This is the foot and visible shape of a leg on a tabletop dancing robot, in a contest where compact discs must do the walking. It bolts to a flat 25.4 mm wide strip by two M3 bolts, 42 and 57 mm straight below the hip axis when the leg hangs, and it must cover the horn's screws around that axis, whose heads stand up to 1.6 mm proud of the strip. Foam tape 2 mm thick, with a 2 mm spacer round each bolt, lies between strip and foot and keeps the foot clear of them. With the leg hanging, the foot should hold the axis 80 to 95 mm above the table, and it should keep rolling smoothly while the leg swings from 40° back to 50° forward. It carries 3.1 N upward and 1.5 N sideways at the floor. No point may lie more than 115 mm from the axis. Four are needed a year, for dry indoor tables.

I cut the foot from a real disc, 1.2 mm polycarbonate, and keep 200° of its moulded rim as the sole. With the disc's centre 38 mm toward the toe and 27 mm below the hip, the axis stands 27 + 60 = 87 mm high. The rim stays under the load through the whole swing that the brief asks for. The farthest point is 106 mm from the axis.

Inside the rim the outline is a scroll that curls into a ball at the knee and at the toe. The disc's own 15 mm hole falls in the part cut away. While the leg hangs, the band between rim and scroll is about 30 to 35 mm wide between the strip and the floor, and it bends a few millimetres at most under the side push. With the leg 40° back the load stands near the toe, 64 mm beyond the strip, where the band narrows to 13 mm, and the foot bends about 12 mm sideways. The stress is then only some 9 MPa, so it springs back, which a dancing foot can stand.

Two 3.4 mm holes take the bolts. Around the hip the plate stays solid and hides the screws. It is sawn from the disc with a fine fretsaw, as polycarbonate chars and gives off harmful fumes under a laser, then sprayed silver.

CAD program (FreeCAD, mm):

```python
"""Leg plate. The disc's rim is the foot; a scroll ends in a ball at the knee and at the toe."""

import FreeCAD as App
import Part
from FreeCAD import Vector

DISC_R = 60
DISC_T = 1.2
RIM_CENTRE, RIM_FROM, RIM_TO = (38, -27), 112, 312
SCROLL = [(85, -59), (86.5, -46), (81, -34), (69, -27), (57, -28.5), (50, -36), (50.5, -44), (56, -47.5), (63, -46), (69.5, -45.5),
          (74.5, -50.5), (74.5, -57.5), (68, -63), (58, -64.5), (44, -61.5), (30, -53.5), (18, -40.5), (11.5, -23), (11.5, -4), (16, 12),
          (24, 20.5), (32.5, 21), (38, 15.5), (36.5, 8), (32.5, 2), (33.5, -5), (40.5, -8), (47.5, -4.5), (50.5, 3.5), (49.5, 14), (43.5, 24), (31, 31)]
LEG_BOLTS = [(0, -42), (0, -57)]
M3_HOLE = 3.4


def spline(points, first_tangent, last_tangent):
    """Cubic C2 spline through the points, with end derivatives of just the given length.

    BSplineCurve.interpolate() rescales its end tangents, so the poles are worked out here.
    """
    n = len(points)
    h = [(b - a).Length for a, b in zip(points, points[1:])]
    slopes = [first_tangent] + [Vector()] * (n - 2) + [last_tangent]
    # The system is diagonally dominant: each sweep at least halves the error
    for _ in range(60):
        for i in range(1, n - 1):
            before = (points[i] - points[i - 1]) * (3 * h[i] / h[i - 1])
            after = (points[i + 1] - points[i]) * (3 * h[i - 1] / h[i])
            rest = before + after - slopes[i - 1] * h[i] - slopes[i + 1] * h[i - 1]
            slopes[i] = rest * (0.5 / (h[i - 1] + h[i]))

    poles, knots = [points[0]], [0.0]
    for i in range(n - 1):
        poles.append(points[i] + slopes[i] * (h[i] / 3))
        poles.append(points[i + 1] - slopes[i + 1] * (h[i] / 3))
        knots.append(knots[-1] + h[i])
    poles.append(points[-1])

    curve = Part.BSplineCurve()
    curve.buildFromPolesMultsKnots(poles, [4] + [2] * (n - 2) + [4], knots, False, 3)
    return curve.toShape()


rim = Part.makeCircle(DISC_R, Vector(*RIM_CENTRE, 0), Vector(0, 0, 1), RIM_FROM, RIM_TO)
start, end = rim.FirstParameter, rim.LastParameter
scroll = spline([rim.valueAt(end)] + [Vector(x, y, 0) for x, y in SCROLL] + [rim.valueAt(start)],
                rim.tangentAt(end), rim.tangentAt(start))
plate = Part.Face(Part.Wire([rim, scroll])).extrude(Vector(0, 0, DISC_T))

for x, y in LEG_BOLTS:
    plate = plate.cut(Part.makeCylinder(M3_HOLE / 2, DISC_T + 2, Vector(x, y, -1)))

result = plate
Part.show(result)
```
